Each detachable arm unit of a multicopter plugs into the hull at a collar, which ends the hull's 2.2 mm skin and holds two electrical sockets. Take x outward from the craft's axis, and y and z from the centre of the frame's 31.75 mm square spar, which runs through to x = 335. The hull's skin stops at x = 300 and the arm unit's face at x = 312. The outline at both has blended corners 84 mm to each side at z = -21.7, 48 mm at 32.3 and 55 mm at -43.7, with a crown at 38.3 and a keel at -45.7. Inboard the skin widens, at the tail by about 6 mm a side in the first 10. The sockets stand upright at y = ±33, z = -5.2. Their flanges are 53 × 12.5 × 0.8 mm, seated at x = 303.7, with 41.3 × 10.7 mm bodies behind. Each must float 1.25 mm every way across and 0.5 along, under a 58 × 27 × 1.52 mm retaining plate, against a 54 × 17 × 3 mm foam gasket. The plug's two 2.8 mm guide pins, 47.04 mm apart, pass through the socket's flange and reach in to x = 294.2. Unplugging pulls about 100 N a socket, in spray. The yearly need is 150.

Many small seats on a curved band suit sintering, and 150 a year don't justify a mould. The collar is PA12, sealed and painted.

The visible band is 12 mm long with a 5 mm rim and a 2 mm web. A lap 10 mm long reaches inboard under the hull's skin, with up to 1 mm left for adhesive where the skin ends. The lap is straight and the skin widens, so at the tail the gap grows to about 6 mm at the lap's inner end. A thickened epoxy paste has to fill it; a thin adhesive would run out. Round the spar is a sleeve with a 32.05 mm square bore, bonded on, so that the spar carries the skin.

Each socket gets a pad with a recess of 55.5 × 15 mm, 1.3 mm deep. That is the flange plus the float asked for. Two 2.5 mm pegs locate the retaining plate while it is screwed on. They take no side load off its screws, as they have 0.15 mm of play in its holes and the screws 0.1. A socket that is pushed sideways bears on its recess. Four 1.7 mm pilot holes take tapping screws, 25 N each when the unit is pulled off. Behind the web, a rim boxes in the foam gasket, which centres the socket until the plug finds it, and has to keep spray out. An opening 1.1 mm tighter than the socket's body all round would let go by 0.15 mm at 1.25 mm of float, and open slots for the guide pins would lead spray into the hull. So the gasket's designer is asked for an opening of 38.1 × 7.5 mm. That is 1.6 mm tighter than the body all round, which leaves 0.35 mm of squeeze at full float. For each guide pin the designer is asked for a cross cut in whole foam, which the pin pushes open and which closes behind it, as no cover can be on while a unit is unplugged in spray. Its two cuts are 5 mm long and run diagonally, so that the foam gives way over a 3.5 mm square. With the float, the pin's 0.6 mm tip can land anywhere in a 3.1 mm square; cuts of 3 mm would give way over only 2.1 mm, and tear. A pin holds small gaps open beside it, but then the arm unit's face covers the collar. The gasket is glued to the web and to its rim, as socket and pins push it inward.

While an arm unit is off in the wet, the collar needs a cover, which is asked of the craft's designer: a 20 mm slab of closed-cell foam, cut to the band's outline. Its 30 mm square hole grips the spar, which stands 23 mm out of the collar, and nothing else stands proud of the band's face.

The model, in FreeCAD:

```python
"""Lobe collar. The grey band: it closes the hull, carries the skin on the spar and holds the sockets that a lobe plugs into.

A lobe is a detachable arm unit. Here z is the height over the ground: the spar's centre, the brief's zero, is at 665.7.
"""

import FreeCAD as App
import Part
from FreeCAD import Vector


def corners(x, y):
    return [(x, y), (-x, y), (-x, -y), (x, -y)]


AHEAD = Vector(1, 0, 0)
LEAD_IN = 0.5
FOAM_T = 3
ARM_Z = 669  # height of the arms and of the pods' middles
SHELL = 2.2
LEAST_BLEND = 8
CHINE_Z = 644  # height of the chine, the outline's widest corner, at the collar
COLLAR_R, COLLAR_T, COLLAR_LAP = 300, 12, 10
# Crown z; then half width and z of the top corner, the chine and the bilge; keel z.
COLLAR_ROW = (704, 48, 698, 84, CHINE_Z, 55, 622, 620)
LOBE_ROOT = 312
SPIGOT_Z = -3.3
SPAR = 31.75
SPAR_Z = ARM_Z + SPIGOT_Z
PLATE_T = 1.52
DSUB_FLANGE = (53, 12.5, 0.8)
DSUB_SCREWS = 47.04
DSUB_BODY = (41.3, 10.7, 8)
DSUB_R, DSUB_MATED, DSUB_Y, DSUB_Z = 2.5, 6.7, 33, 660.5  # corners; from flange to flange; their place in a collar
FLOAT, FLOAT_LIFT = 1.25, 0.5  # a socket's room in its recess, each way across and along
GASKET = (54, 17)
GASKET_RIM = (57, 25)
SOCKET_PLATE, SOCKET_PLATE_ROW, PEG_D = (58, 27), 10.5, 2.5
SOCKET_PLATE_SCREWS, SOCKET_PEGS = corners(22, SOCKET_PLATE_ROW), [(0, side * SOCKET_PLATE_ROW) for side in (-1, 1)]
SOCKET_RECESS = DSUB_FLANGE[2] + FLOAT_LIFT
GUIDE_D = 2.8


def slab(x, y, z):
    """A box between the limits given."""
    return Part.makeBox(x[1] - x[0], y[1] - y[0], z[1] - z[0], Vector(x[0], y[0], z[0]))


def inset(points, wall):
    """An anticlockwise polygon moved in by a wall."""
    normals = [Vector(0, a.z - b.z, b.y - a.y).normalize() for a, b in zip(points, points[1:] + points[:1])]
    return [p + (m + n) * (wall / (1 + m.dot(n))) for p, m, n in zip(points, normals[-1:] + normals, normals)]


def blended(points, inner, shares):
    """A closed outline through the inner points. Its corners are concentric with those of points, each of which is blended
    over its share of the two sides that meet there."""
    def tangent_point(k, toward):
        side = points[toward] - points[k]
        length = side.Length
        least = min(LEAST_BLEND, (1 - shares[toward]) * length / 2)
        leg = max(shares[k] * length, least) - (inner[k] - points[k]).dot(side) / length
        return inner[k] + (inner[toward] - inner[k]).normalize() * max(leg, 0.5)

    bends = [(tangent_point(k, k - 1), inner[k], tangent_point(k, (k + 1) % len(points))) for k in range(len(points))]
    edges = []
    for bend, after in zip(bends, bends[1:] + bends[:1]):
        curve = Part.BezierCurve()
        curve.setPoles(list(bend))
        edges += [curve.toShape(), Part.LineSegment(bend[2], after[0]).toShape()]
    return Part.Wire(edges)


CREASES = (0.6, 0.25, 0.12, 0.16, 0.7, 0.16, 0.12, 0.25)  # keel and crown are broad, chines and bonnet lines crisp


def hull_shape(crown, top, top_z, chine, chine_z, bilge, bilge_z, keel):
    return [(0, keel), (bilge, bilge_z), (chine, chine_z), (top, top_z),
            (0, crown), (-top, top_z), (-chine, chine_z), (-bilge, bilge_z)]


def band(first, last, wall=0):
    """A length of the collar's outline; with a wall, it is the room inside."""
    wires = []
    for x in (COLLAR_R + first, COLLAR_R + last):
        points = [Vector(x, y, z) for y, z in hull_shape(*COLLAR_ROW)]
        wires.append(blended(points, inset(points, wall), CREASES))
    return Part.makeLoft(wires, True, True)


def square_bar(side, first, last):
    """A square prism on a spar's line."""
    return slab((first, last), (-side / 2, side / 2), (SPAR_Z - side / 2, SPAR_Z + side / 2))


def socket_block(height, width, y, first, last):
    """A box centred on a socket's axis."""
    return slab((first, last), (y - width / 2, y + width / 2), (DSUB_Z - height / 2, DSUB_Z + height / 2))


SOCKET_SEAT = LOBE_ROOT - DSUB_MATED - 2 * DSUB_FLANGE[2]


def socket_window(size, play, y, first, last):
    """An opening with so much play round a connector's body or shell, and round its two guide pins."""
    pin = GUIDE_D + 2 * max(play, 0.3)
    body = socket_block(size[0] + 2 * play, size[1] + 2 * play, y, first, last)
    body = body.makeFillet(DSUB_R + play, [e for e in body.Edges if e.BoundBox.XLength > 1])
    ends = [Part.makeCylinder(pin / 2, last - first, Vector(first, y, DSUB_Z + side * DSUB_SCREWS / 2), AHEAD)
            for side in (-1, 1)]
    return body.multiFuse([socket_block(DSUB_SCREWS, pin, y, first, last)] + ends).removeSplitter()


def socket_seats(body):
    """For each socket a pad with a recess that it floats in, pegs and screw holes for its plate, and a rim for its gasket."""
    top = SOCKET_SEAT + SOCKET_RECESS
    back = COLLAR_R - FOAM_T
    added, removed = [], []
    for y in (-DSUB_Y, DSUB_Y):
        added.append(socket_block(*GASKET_RIM, y, back, COLLAR_R))
        removed.append(socket_block(*GASKET, y, back, COLLAR_R))
        added.append(socket_block(SOCKET_PLATE[0] + 1, SOCKET_PLATE[1] + 3, y, COLLAR_R, top))
        removed.append(socket_block(DSUB_FLANGE[0] + 2 * FLOAT, DSUB_FLANGE[1] + 2 * FLOAT, y, SOCKET_SEAT, top))
        for up, across in SOCKET_PEGS:
            added.append(Part.makeCylinder(PEG_D / 2, PLATE_T, Vector(top, y + across, DSUB_Z + up), AHEAD))
            added.append(Part.makeCone(PEG_D / 2, PEG_D / 2 - LEAD_IN, LEAD_IN,
                                       Vector(top + PLATE_T, y + across, DSUB_Z + up), AHEAD))
        for up, across in SOCKET_PLATE_SCREWS:
            removed.append(Part.makeCylinder(1.7 / 2, top - back, Vector(back, y + across, DSUB_Z + up), AHEAD))
        removed.append(socket_window(DSUB_BODY, FLOAT, y, COLLAR_R, top))
    body = body.multiFuse(added).removeSplitter()
    for tool in removed:
        body = body.cut(tool)
    return body


collar = band(0, COLLAR_T).fuse(band(-COLLAR_LAP, 0, SHELL + 1))
collar = collar.cut(band(2, COLLAR_T + 1, 5)).cut(band(-COLLAR_LAP - 1, 0, SHELL + 3))
collar = collar.fuse(square_bar(SPAR + 5, COLLAR_R, LOBE_ROOT))
collar = collar.cut(square_bar(SPAR + 0.3, COLLAR_R, LOBE_ROOT))
collar = socket_seats(collar)

result = collar.removeSplitter()
Part.show(result)
```
